Inside the round base of a robot's camera, one plate carries the pan drive. Positions are x, y in mm from the pan axis.

- It lies against a downward-facing ledge, 136 mm inside and 158 mm outside diameter, with three M4 threads on a 147 mm circle at 60, 180 and 300 degrees. It is fitted from below.
- Stepper motor below it: axis at (48, 0), four M3 threads on a 30 mm square, 7 mm deep, shaft 8 mm. Its pinion sits above and meshes with a gear on the pan axis.
- Tooth force up to 140 N.
- Circuit box below it: M4 screws at (−42, ±34), ears 2.5 mm thick.
- Position sensor at (0, −26), thread M5 × 0.5, adjustable in height.
- The camera's wires pass down the axis.
- Dry but damp air. 120 a year.

Everything here bolts to one flat level, so a laser-cut disc of 4 mm 5052 aluminium is enough, with three holes tapped afterwards. At 157 mm across it centres itself in the ledge's rim with 0.5 mm to spare all round.

The motor's screws go through 3.4 mm holes. They are tightened on the bench, because their heads lie above the plate and the base shuts them in. M3 × 8 screws reach 4 mm into the motor. Pinion and gear are set with the plate itself: its three M4 screws are reached from below, and their 4.5 mm holes give 0.25 mm of play each way, so the fitter pushes the plate until the teeth mesh well and then tightens. The shaft passes a 14 mm hole.

The circuit box screws into M4 threads in the plate, so nobody has to hold nuts above it. The sensor has a fine thread of its own through the plate, which sets its gap to the magnet and is then locked with thread locker. A 30 mm hole in the middle passes the wires and leaves 8.5 mm of metal beside the sensor.

CAD program (build123d, mm):

```python
"""Camera motor plate."""

import math
from build123d import *

CLEAR = {3: 3.4, 4: 4.5, 5: 5.5, 6: 6.6, 8: 9, 10: 11, 12: 13.5, 16: 18}  # ISO 273 medium, except M16, which has 17.5 there


def polar(radius, angle, about=(0, 0)):
    return about[0] + radius * math.cos(math.radians(angle)), about[1] + radius * math.sin(math.radians(angle))


def ring_of(diameter, count, start=0, about=(0, 0)):
    return [polar(diameter / 2, start + 360 * k / count, about) for k in range(count)]


def corners(across, along, about=(0, 0)):
    return [(about[0] + i * across / 2, about[1] + j * along / 2) for i in (-1, 1) for j in (-1, 1)]


BASE_D = 168
GEAR_TEETH = 72
PINION_TEETH = 24
HOME_D = 5
PAN_HOME = (0, -26)
PINION_X = (GEAR_TEETH + PINION_TEETH) / 2
MOTOR_PLATE_T = 4
MOTOR_PLATE_HOLES = ring_of(147, 3, 60)
STEPPER_HOLES = corners(30, 30)
DECODER = ((30, 56, 14), (-42, 0), 68)
BELOW = (Align.CENTER, Align.CENTER, Align.MAX)


def up(z):
    return Pos(0, 0, z)


def outline(points, plane=Plane.XY):
    """A closed polygon; a third number rounds that corner."""
    with BuildSketch(plane) as sketch:
        area = sum(a[0] * b[1] - b[0] * a[1] for a, b in zip(points, points[1:] + points[:1]))
        Polygon(*[p[:2] for p in points][::1 if area > 0 else -1], align=None)
        for p in points:
            if len(p) > 2:
                fillet(sketch.vertices().sort_by_distance((*p[:2], 0))[0], p[2])
    return sketch.sketch


def half(*points):
    """Half the section of a round piece, from (diameter, z) points; a third number chamfers that corner."""
    spots, line = [Vector(p[0] / 2, p[1]) for p in points], []
    for k, p in enumerate(points):
        beside = (spots[k - 1], spots[(k + 1) % len(spots)])
        line += [spots[k] + (q - spots[k]).normalized() * p[2] for q in beside] if len(p) > 2 else [spots[k]]
    return outline([(v.X, v.Y) for v in line], Plane.XZ)


def tube_section(bore, outside, length, edge=0):
    edge = (edge,) if edge else ()
    return half((bore, 0, *edge), (outside, 0, *edge), (outside, length, *edge), (bore, length, *edge))


def spots_on(face, points):
    return [face * Pos(x, y) for x, y in points]


def holes(face, points, diameter, depth):
    """Plain holes that go down from a face."""
    with Locations(*spots_on(face, points)):
        Cylinder(diameter / 2, depth, align=BELOW, mode=Mode.SUBTRACT)


def unit_screws(unit):
    (x, y), span = unit[1:]
    return [(x, y - span / 2), (x, y + span / 2)]


top = up(MOTOR_PLATE_T)
with BuildPart() as plate:
    revolve(tube_section(30, BASE_D - 11, MOTOR_PLATE_T))
    holes(top, MOTOR_PLATE_HOLES, CLEAR[4], MOTOR_PLATE_T)
    holes(top, [(PINION_X, 0)], 14, MOTOR_PLATE_T)
    holes(top * Pos(PINION_X, 0), STEPPER_HOLES, CLEAR[3], MOTOR_PLATE_T)
    holes(top, unit_screws(DECODER), 4, MOTOR_PLATE_T)
    holes(top, [PAN_HOME], HOME_D, MOTOR_PLATE_T)

result = plate.part
```
